A standard servo, 20 x 40.4 mm with screw holes 10 x 49.5 mm apart, stands upright in the top of a drone's right wing and works a control surface, and this part holds it. Measured from the servo's output axis and the underside of its ears, the servo's middle is 10 mm aft and its case reaches 26.7 mm down; a plywood rib offers a flat face 12 mm inboard, through which two tubes open, 13 mm across at 6 mm forward and 9 mm across at 60 mm aft, both 24.5 mm down, and their ends should be covered; the wing's skin lies about 1 mm below the ears, and its foam floor 34 mm down. At stall the pushrod pulls fore and aft with up to 110 N, 20 mm above the ears, a 9.4 x 4 x 14 mm lead connector must lie under the servo, and 60 are needed a year.

The pull acts 20 mm above the ears, so it tips the servo: 110 x 20 = 2.2 N m. Over screws 49.5 mm apart that is 44 N at each end, or about 22 N a screw. Tapping screws that reach 7 mm into PA12 hold that well, so the mount is printed in one piece with no inserts.

A collar of 24 x 57 mm carries the ears and is glued into skin and foam. Its window leaves 0.5 mm of play for the servo, with a notch at the front for the lead.

From the collar a 1.5 mm plate runs down the rib. It gives a broad glue face and reaches aft over the second tube. Both tubes' ends are covered. A foot that ran straight at 29.5 mm below the ears would leave the lowest 1.5 mm of the first one open, so in front of that tube it comes down to 31 mm; the foam floor at 34 mm leaves room for it.

A 20 mm long floor at the plate's foot holds the connector under the servo, clear of the foam below. A 15 x 30 mm shelf extends outboard from the collar's lower edge. It carries nothing in this wing: the part is the mirror image of the left wing's mount, where an airspeed sensor hangs under the shelf.

CAD program (build123d, mm):

```python
"""Right servo mount, drawn as its left twin and mirrored at the end.

x runs from the aircraft's middle to the left, y aft and z up. After mirroring, the servo's output axis stands at x = -275, y = 206, and the underside of its ears lies at z = 24.5.
"""

import functools
from build123d import *

ON_BASE = (Align.CENTER, Align.CENTER, Align.MIN)
WALL = 1.2
PRINT_PLAY = 0.5
PLY = 3
JOINERS = [(200, 12, 13), (266, 8, 9)]  # the rib's two tubes, or sleeves: y, diameter of the joiner inside, outer diameter
SERVO_RIB_X = 260
SERVO_X = 275
SERVO_Y = 206
SERVO_Z = 24.5
SERVO_L = 40.4
SERVO_W = 20
SERVO_DOWN = 26.7
SERVO_AX = 10.1
SERVO_EARS = 54.5
SERVO_HOLES = (49.5, 10)
SERVO_MID = SERVO_L / 2 - SERVO_AX
SHELF_W, SHELF_L, FLOOR_W, FLOOR_Z, MOUNT_FOOT_Z = 15, 30, 17, -6.5, -5  # shelf, used only in the left wing, for an airspeed sensor; floor for the lead connector; foot of the plate


def across(y):
    """A sketch plane across the aircraft at y: its x is the aircraft's, its y is up, and it faces forward."""
    return Plane.XZ.offset(-y)


SLEEVE_END = SERVO_RIB_X + PLY
MOUNT_W, MOUNT_L, MOUNT_H, MOUNT_WALL = 2 * (SERVO_X - SLEEVE_END), SERVO_EARS + 2.5, 8, 1.5
SERVO_SCREWS = [(SERVO_X + i * SERVO_HOLES[1] / 2, SERVO_Y + SERVO_MID + k * SERVO_HOLES[0] / 2) for i in (-1, 1) for k in (-1, 1)]


@functools.cache
def make_left_servo_mount():
    """A collar for the servo's ears, on a plate that is glued to the rib and covers both sleeves' ends. Shelf and floor are reached through the collar."""
    (tube_y, _, tube_d), (cap_y, _, cap_d), middle = *JOINERS, SERVO_Y + SERVO_MID
    front, rear, foot = middle - MOUNT_L / 2 + 2, middle + MOUNT_L / 2 - 2, MOUNT_FOOT_Z
    with BuildPart() as mount:
        with BuildSketch(Plane.XY.offset(SERVO_Z)):
            with Locations((SERVO_X, middle)):
                RectangleRounded(MOUNT_W, MOUNT_L, 1.6)
        extrude(amount=-MOUNT_H)
        with BuildSketch(Plane.YZ.offset(SLEEVE_END)):
            Polygon((front, foot), (rear, foot), (cap_y + cap_d / 2, -cap_d / 2), (cap_y + cap_d / 2, cap_d / 2), (rear, SERVO_Z - MOUNT_H), (front, SERVO_Z - MOUNT_H), align=None)
            with Locations((tube_y, 0)):  # brings the foot down over the front sleeve's end
                Rectangle(tube_d, tube_d)
        extrude(amount=MOUNT_WALL)
        with Locations((SERVO_X + (MOUNT_W + SHELF_W) / 2, middle, SERVO_Z - MOUNT_H)):  # shelf
            Box(SHELF_W, SHELF_L, WALL, align=ON_BASE)
        with BuildSketch(across(middle)):  # floor, clear of the foam below
            with Locations((SLEEVE_END + MOUNT_WALL / 2, FLOOR_Z - WALL)):
                Rectangle(FLOOR_W, WALL, align=Align.MIN)
                Rectangle(MOUNT_WALL, 4, align=Align.MIN)
        extrude(amount=SHELF_L / 3, both=True)
        with Locations((SERVO_X, middle, SERVO_Z)):
            Box(SERVO_W + PRINT_PLAY, SERVO_L + PRINT_PLAY, 2 * SERVO_DOWN + 4, mode=Mode.SUBTRACT)
            with Locations((0, -SERVO_L / 2, 0)):  # notch for the lead
                Box(5, 4, 2 * MOUNT_H, mode=Mode.SUBTRACT)
        with Locations(*[(x, y, SERVO_Z) for x, y in SERVO_SCREWS]):
            Hole(1.15, MOUNT_H)
    return mount.part


left = make_left_servo_mount()

with BuildPart() as right:
    mirror(left, about=Plane.YZ)

result = right.part
```
